- Two such parts reach forward from a multirotor's spine and carry its camera gimbal.
- Datum: the part's long axis, y forward from the aircraft's centre.
- Above: the flat underside of the spine, which ends at y = 114. M3 fixings at y = 44 and 94.
- Below: two isolators with M4 threads, at y = 120 and 240, seated on a level 15 mm below the spine's underside. Each bar is 32 mm wide and 12 mm long in y.
- A rotor of 228.5 mm radius turns about a vertical axis 240 mm to one side, at y = 325. Its blades pass 12 mm above the spine's underside level. Keep at least 22 mm from them.
- Load: 90 N downward in a hard landing, shared by the two isolators.
- 100 a year.

A 15 mm square tube fills the height between spine and isolators exactly. With a 1.5 mm wall, the landing gives 90 N x 86 mm = 7.7 N m at the front spine screw. Less its holes, the section there has about 218 mm³, so it sees 35 MPa.

Screws through both walls would crush the tube. Instead, each bears on one wall and is reached through the other: 7 mm holes below for the M3 heads, and an 8.5 mm hole above for the rear M4.

The front isolator's bar ends at y = 246, so the lower wall runs to 249.5. A square end there would bring the upper corner to about 20 mm from the blades. A 45-degree cut takes the upper wall back to 234.5 and leaves about 25 mm. It also opens the tube above the front M4 screw, which needs no access hole.

Sawing and drilling stock aluminium tube does it all.

The model, in CadQuery:

```python
"""Rail. Along y. Each screw bears on one wall, and is reached through the other; the bevelled nose keeps 25 mm from the lower rotor."""

import cadquery as cq

CLEAR = {2.5: 2.9, 3: 3.4, 4: 4.5, 5: 5.5}  # clearance holes, ISO 273 medium
RAIL_X, RAIL_Y, RAIL_W, RAIL_WALL, RAIL_BOLTS = 85, (36, 242), 15, 1.5, (44, 94)  # two square tubes carry the gimbal
PAN_Y = 180
ISOLATOR_AT = (RAIL_X, 60)

RAIL_ISOLATORS, RAIL_KEY_WAYS = (PAN_Y - ISOLATOR_AT[1], PAN_Y + ISOLATOR_AT[1]), {3: 7, 4: 8.5}

(tail, nose), half = RAIL_Y, RAIL_W / 2
middle = cq.Workplane("XY")
top = cq.Workplane("XY", origin=(0, 0, half))

bore = (
    cq.Workplane("XZ", origin=(0, tail, 0))
    .rect(RAIL_W - 2 * RAIL_WALL, RAIL_W - 2 * RAIL_WALL)
    .extrude(tail - nose - RAIL_W)
)

rail = (
    cq.Workplane("YZ")
    .polyline([(tail, -half), (nose + half, -half), (nose - half, half), (tail, half)])
    .close()
    .extrude(half, both=True)
    .cut(bore)
    .copyWorkplane(top)
    .pushPoints([(0, y) for y in RAIL_BOLTS])
    .hole(CLEAR[3])
    .copyWorkplane(middle)
    .pushPoints([(0, y) for y in RAIL_BOLTS])
    .hole(RAIL_KEY_WAYS[3], RAIL_W)
    .copyWorkplane(middle)
    .pushPoints([(0, y) for y in RAIL_ISOLATORS])
    .hole(CLEAR[4], RAIL_W)
    .copyWorkplane(top)
    .pushPoints([(0, RAIL_ISOLATORS[0])])
    .hole(RAIL_KEY_WAYS[4], half)
)

result = rail
```
